Driven by a 3 mm crank pin and steered by a fixed 2.2 mm guide pin, this leg makes a toy walker's foot describe an oval; 40,000 are needed a year. Up the leg from the crank pin, the guide pin travels between 13.5 and 25.5 mm, and above it an adhesive dot for a foam strip, 12.7 mm across and centred 33 mm up, needs a flat outer face. Along the crank pin there is 9.7 mm between a link and a collar, and the guide pin covers 2.4 to 6.4 mm of it, counted from the link. A boot with a socket 16.8 × 2.8 mm, 14 mm deep, has its mouth 10.8 mm and its sole 29.3 mm below the crank pin; a forced leg sees 62 N at the crank pin and 42 N at the guide.

The leg hangs on one pin and must not wobble sideways, so it uses the room along that pin. Bosses of 7 mm on both faces lengthen the 3.2 mm bore to 9.4 mm, while the blade stays 3 mm thick and quick to mould in ABS.

The slot is 2.6 mm wide and runs from 8.3 to 27.5 mm above the crank pin. At the top of its travel the guide pin still has 0.9 mm to go. The slot's outer edge is rounded by 0.9 mm, so the pin bears on 2.1 mm, along a line on the slot's flat side. A forced leg dents the ABS there: at its yield stress of about 45 MPa, 42 N needs a strip 42/(2.1 × 45) = 0.44 mm wide, for which the pin sinks in by 0.44²/(4 × 2.2) = 0.02 mm. Beside the slot's 0.4 mm of play that is harmless.

The blade is 21 mm wide and ends in a round top at 36 mm, which backs about 70% of the dot; the rest overhangs. Below, a forked tongue 17 mm wide is 0.2 mm larger than the boot's socket, and 0.4 mm barbs keep the boot on.

CAD program (CadQuery, mm):

```python
"""Middle leg. The crank pin runs along z through the origin, and +y is up the leg.
z counts outward from the blade's inner face, 2.5 mm outside the link; levels (_Y) count from the toy's middle plane."""

import math
import cadquery as cq

DRAFT = 0.6
SLOPE = math.tan(math.radians(DRAFT))
ROD_HOLE = 3.2
EDGE_BREAK = 0.3
LEG_W, LEG_T, LEG_ROUND = 21, 3, 0.4
END_LEG_Y, MIDDLE_LEG_Y = 33.5, 35
SHOULDER = 8.2
TONGUE_W, TONGUE_GAP, FORK_DROP = 17, 6, 10.5
MIDDLE_TOP = 25.5
SLOT_W, SLOT_FROM, SLOT_TO = 2.6, 8.3, 27.5
LEG_BOSS_D, LEG_BOSS_L = 7, 4
EJECTOR_X, EJECTOR_D = 6.2, 4.5
MIDDLE_BOOT_DROP = 10.8
SOCKET_DEPTH, BARB_DEPTH, BARB_H, BARB_L = 14, 7, 0.4, 3
WASHER_T = 1
LINK_WASHERS = {"rear": 1, "front": 2}  # the links lie one behind the other on the crank pin
BUSH_Y = {end: END_LEG_Y - count * WASHER_T for end, count in LINK_WASHERS.items()}


def post(at, d, z0, z1):
    """A round post that narrows from z0 to z1."""
    height = abs(z1 - z0)
    return cq.Solid.makeCone(
        d / 2, d / 2 - height * SLOPE, height, cq.Vector(*at, z0), cq.Vector(0, 0, z1 - z0)
    )


def turned(profile):
    """A solid of revolution from (radius, z) corners."""
    return cq.Workplane("XZ").polyline(profile).close().revolve(360, (0, 0, 0), (0, 1, 0))


def bore(at, d, z0, z1):
    """A hole from z0 up to z1, with a lead-in at z0."""
    profile = [(0, z0), (d / 2 + EDGE_BREAK, z0), (d / 2, z0 + EDGE_BREAK), (d / 2, z1), (0, z1)]
    return turned(profile).translate((*at, 0))


def leg_blank(top, boot_drop):
    """Pivot at the origin, round top about y = top, forked tongue with barbs that bite into the boot."""
    side, edge, gap = LEG_W / 2, TONGUE_W / 2, TONGUE_GAP / 2
    tip, barb = -boot_drop - SOCKET_DEPTH, -boot_drop - BARB_DEPTH
    leg = (
        cq.Workplane("XY")
        .moveTo(side, top)
        .threePointArc((0, top + side), (-side, top))
        .lineTo(-side, -SHOULDER)
        .lineTo(-edge, -SHOULDER)
        .lineTo(-edge, tip)
        .lineTo(-gap, tip)
        .lineTo(-gap, -FORK_DROP)
        .lineTo(gap, -FORK_DROP)
        .lineTo(gap, tip)
        .lineTo(edge, tip)
        .lineTo(edge, -SHOULDER)
        .lineTo(side, -SHOULDER)
        .close()
        .extrude(LEG_T)
        .edges("|Z").edges("<Y").fillet(1.5)
        .faces(">Z").edges().fillet(LEG_ROUND)
    )
    barbs = (
        cq.Workplane("XY")
        .polyline([(edge, barb), (edge, barb - BARB_L), (edge + BARB_H, barb)])
        .close()
        .extrude(LEG_T - LEG_ROUND)
    )
    return leg.union(barbs).union(barbs.mirror("YZ"))


inner_boss = BUSH_Y["rear"] + 0.1 - MIDDLE_LEG_Y
slot_middle = (SLOT_FROM + SLOT_TO) / 2

leg = (
    leg_blank(MIDDLE_TOP, MIDDLE_BOOT_DROP)
    .union(cq.Workplane(obj=post((0, 0), LEG_BOSS_D, LEG_T, LEG_T + LEG_BOSS_L)))
    .union(cq.Workplane(obj=post((0, 0), LEG_BOSS_D, 0, inner_boss)))
    .cut(bore((0, 0), ROD_HOLE, inner_boss, LEG_T + LEG_BOSS_L))
)

slot = (
    cq.Workplane("XY")
    .center(0, slot_middle)
    .slot2D(SLOT_TO - SLOT_FROM, SLOT_W, 90)
    .extrude(LEG_T)
)
leg = (
    leg.cut(slot)
    .edges(cq.selectors.BoxSelector(
        (-SLOT_W, SLOT_FROM - 1, LEG_T - 0.01), (SLOT_W, SLOT_TO + 1, LEG_T + 0.01)
    ))
    .fillet(0.9)
)

ejectors = (
    cq.Workplane("XY", origin=(0, 0, LEG_T - 0.2))
    .pushPoints([(x, slot_middle) for x in (-EJECTOR_X, EJECTOR_X)])
    .circle(EJECTOR_D / 2)
    .extrude(0.2)
)

result = leg.cut(ejectors)
```
